Two aluminium rails carry a vial conveyor, and their lower halves must be held parallel, 62 mm apart inside. Design the spacer that goes between them at three places; that makes 180 a year.

Datum: the line between two facing 5.5 mm holes in the rails' 8 mm webs. An M5 x 16 screw comes through each hole and is tightened to about 5 kN. The conveyor belt's lower run passes 14 mm below that line, and the bed under its upper run lies 41.5 mm above it. Neither may be touched. Cleaning water and some milk get in. The rails also locate the drum bearings, so the spacing has to be true.

A round bar with square ends is the simplest spacer: only its length matters, and it can't be fitted the wrong way round. I take 6061 aluminium bright bar, 12 mm in diameter, so that turning is limited to facing both ends to 62 mm, a 0.5 mm chamfer and the threads.

Each end has an M5 thread for 8 mm of screw, which is what an M5 x 16 leaves after the 8 mm web. At 5 kN the end face bears on the rail over about 71 mm², between the chamfer and the 5.5 mm hole. That is 70 MPa, which both aluminium parts stand.

With a radius of 6 mm the rod keeps 8 mm from the belt's lower run, and sag only takes the belt further away. Aluminium also suits the rails in the wet.

The model, in build123d:

```python
"""Tie rod, drawn upright: Z is the level line between the rails' holes, and the origin is midway between the rails."""

import math
from functools import cache
from build123d import *

UP = (0, 0, 1)
DOWN = (0, 0, -1)
PITCH = {2: 0.4, 2.5: 0.45, 3: 0.5, 4: 0.7, 5: 0.8, 6: 1, 8: 1.25, 10: 1, 12: 1.5}  # M10 and M12 are fine threads
LEAD_IN = 0.5
RAIL_IN = 31


def revolved(steps):
    """The solid about Z whose diameter follows the steps (d, z)."""
    points = [(0, steps[0][1])] * bool(steps[0][0]) + [(d / 2, z) for d, z in steps] + [(0, steps[-1][1])] * bool(steps[-1][0])
    return Solid.revolve(Face(Wire.make_polygon([(r, 0, z) for r, z in points])), 360, Axis.Z)


def turned(*steps):
    """Revolves the outline (d, z), listed from the bottom up."""
    add(revolved(steps))


def chamfered(d, z0, z1, c=LEAD_IN):
    """The steps of a plain round with both ends chamfered."""
    return (d - 2 * c, z0), (d, z0 + c), (d, z1 - c), (d - 2 * c, z1)


def bore(kind, d, depth, way, points, steps, **more):
    """Cuts a hole of the outline steps at each point; kind, d, depth and the rest only label it."""
    cutter = revolved(steps)
    add([(Plane(point, z_dir=way).location * cutter) for point in points], mode=Mode.SUBTRACT)


def point_of(d):
    """The height of a 140 degree drill point."""
    return d / 2 * math.tan(math.radians(20))


def tap(m, depth, way, points, blind=False, flat=False):
    """A metric thread; a blind one is cut 1.5 pitches past the screw's depth, and drilled 2 pitches further, to a point or flat."""
    core = m - PITCH[m]
    depth += 1.5 * PITCH[m] * blind
    run_out = [(core, depth), (core, depth + 2 * PITCH[m]), (0, depth + 2 * PITCH[m] + point_of(core) * (not flat))]
    bore("tap", m, depth, way, points, [(m, 0), (m, depth)] + run_out * blind, blind=blind, flat=flat)


@cache
def make_tie_rod():
    with BuildPart() as tie:
        turned(*chamfered(12, -RAIL_IN, RAIL_IN))
        tap(5, 8, DOWN, [(0, 0, RAIL_IN)], blind=True)
        tap(5, 8, UP, [(0, 0, -RAIL_IN)], blind=True)
    return tie.part


result = make_tie_rod()
```
